Design the driven pulley of a two-belt reduction in a cable stripper. The motor turns at 1,430 rpm with a pulley of 63 mm datum diameter, and the countershaft should turn at 382 rpm.

The shaft is 24.98 mm in diameter. Distances are from its end: a key 8 mm wide and 40 mm long is centred at 24 mm and stands 3 mm proud, and the two section A belts run at 26 and 41 mm. A sheet wall stands at 60 mm. The guard around the pulley leaves a radius of 126 mm about the shaft.

Torque is 14.7 x 1,430 / 382 = 55 N m in work, and up to 120 N m when the motor stalls at 32 N m. The pulley must not creep along the shaft, and fitters remove it with hand tools. It works in dust, without heating. 500 a year.

The ratio asks for 63 x 1,430 / 382 = 236 mm of datum diameter. Over the rim that makes 242.6 mm, about 5 mm inside the guard.

Turned from a solid disc, most of the metal would end up as chips. I have it sand cast in grey iron, with an 8 mm web between boss and rim and six 45 mm holes through it. Walls have 3 degrees of draft and the web's corners a 4 mm radius, so that the pattern draws cleanly. 

The grooves are turned 15 mm apart and 12 mm deep, at the standard 38 degrees. The rim is 35 mm wide, and the hub runs on to 50 mm to cover the whole key. At a stall the key presses with 120 / 0.0125 = 9.6 kN on about 96 mm², or 100 N/mm², which the iron bears. An M6 set screw on the key stops creep. The pulley is balanced after machining.

CAD program (FreeCAD, mm):

```python
"""Large pulley. z = 0 is its face toward the sheet wall, 51 mm from the shaft's end, and z runs toward that end."""

import math
import FreeCAD as App
import Part
from FreeCAD import Vector

CHAMFER = 1
SMALL_CHAMFER = 0.5
BEARING_BORE = 25
KEY_W = 8
KEYWAY_DEPTH = 3.3
KEYWAY_R = 0.5
PULLEY_SMALL, PULLEY_LARGE, PULLEY_W, PULLEY_L, PULLEY_HUB_D = 63, 236, 35, 50, 52  # datum diameters
PULLEY_RIM, PULLEY_BOSS_D, PULLEY_WEB, PULLEY_DRAFT, WEB_R, WEB_HOLES, WEB_HOLE_D = 7, 60, 8, 3, 4, 6, 45
V_PITCH, V_DATUM_W, V_ABOVE, V_BELOW, V_ANGLES = 15, 11, 3.3, 8.7, {PULLEY_SMALL: 34, PULLEY_LARGE: 38}  # ISO 4183 section A
GROOVES = [(PULLEY_W - V_PITCH) / 2, (PULLEY_W + V_PITCH) / 2]
HUB_SCREW_D = 6
PULLEY_SCREW = (PULLEY_W + PULLEY_L) / 2
X = Vector(1, 0, 0)
Z = Vector(0, 0, 1)


def section_face(points):
    """A face in the XZ plane from its (x, z) corners."""
    corners = [Vector(x, 0, z) for x, z in points]
    return Part.Face(Part.makePolygon(corners + corners[:1]))


def turned(face):
    """The solid that a half section sweeps about the Z axis."""
    return face.revolve(Vector(0, 0, 0), Z, 360)


def step(d, near, far, edge):
    """Half section of the rim or the hub, with chamfered edges."""
    r = d / 2
    return section_face([(0, near), (r - edge, near), (r, near + edge), (r, far - edge), (r - edge, far), (0, far)])


def keyed_bore(d, length):
    """The room of an H7 bore with its lead-ins and its DIN 6885 keyway."""
    key = Part.makeBox(d / 2 + KEYWAY_DEPTH, KEY_W, length, Vector(0, -KEY_W / 2, 0))
    corners = [e for e in key.Edges
               if e.CenterOfMass.x > d / 2 and abs(e.CenterOfMass.z - length / 2) < 1e-6]
    key = key.makeFillet(KEYWAY_R, corners)
    lead_ins = [Part.makeCone(d / 2 + CHAMFER, d / 2, CHAMFER, Vector(0, 0, 0), Z),
                Part.makeCone(d / 2 + CHAMFER, d / 2, CHAMFER, Vector(0, 0, length), -Z)]
    return Part.makeCylinder(d / 2, length).multiFuse([key] + lead_ins)


def v_section(above, below, angle):
    """Section A about its datum line, x outward."""
    slope = math.tan(math.radians(angle / 2))
    return section_face([(x, s * (V_DATUM_W / 2 + x * slope)) for x, s in ((above, -1), (above, 1), (-below, 1), (-below, -1))])


def web_hollows():
    """What the sand forms in the large pulley: a recess on each side of the web, and the holes through it."""
    inner, outer = PULLEY_BOSS_D / 2, PULLEY_LARGE / 2 - V_BELOW - PULLEY_RIM
    slope = math.tan(math.radians(PULLEY_DRAFT))
    floor = (PULLEY_W + PULLEY_WEB) / 2
    spread = PULLEY_W * slope
    recess = turned(section_face([(inner, floor), (outer, floor),
                                  (outer + spread, floor + PULLEY_W), (inner - spread, floor + PULLEY_W)]))
    recess = recess.makeFillet(WEB_R, [e for e in recess.Edges if abs(e.CenterOfMass.z - floor) < 1e-6])

    holes = []
    for i in range(WEB_HOLES):
        angle = math.radians((180 + 360 * i) / WEB_HOLES)
        middle = (inner + outer) / 2
        place = Vector(middle * math.cos(angle), middle * math.sin(angle), PULLEY_W / 2)
        holes.append(Part.makeCone(WEB_HOLE_D / 2, WEB_HOLE_D / 2 + PULLEY_WEB * slope, PULLEY_WEB, place, Z))
    sand = recess.multiFuse(holes)
    return sand.fuse(sand.mirror(Vector(0, 0, PULLEY_W / 2), Z))


datum = PULLEY_LARGE
bore = BEARING_BORE
webbed = True

wheel = turned(step(datum + 2 * V_ABOVE, 0, PULLEY_W, SMALL_CHAMFER))
wheel = wheel.fuse(turned(step(PULLEY_HUB_D, 0, PULLEY_L, CHAMFER))).removeSplitter()
for z in GROOVES:
    groove = v_section(V_ABOVE, V_BELOW, V_ANGLES[datum]).translated(Vector(datum / 2, 0, z))
    wheel = wheel.cut(turned(groove))
if webbed:
    wheel = wheel.cut(web_hollows())
wheel = wheel.cut(keyed_bore(bore, PULLEY_L))
wheel = wheel.cut(Part.makeCylinder(HUB_SCREW_D / 2, PULLEY_HUB_D, Vector(0, 0, PULLEY_SCREW), X))

result = wheel.removeSplitter()
Part.show(result)
```
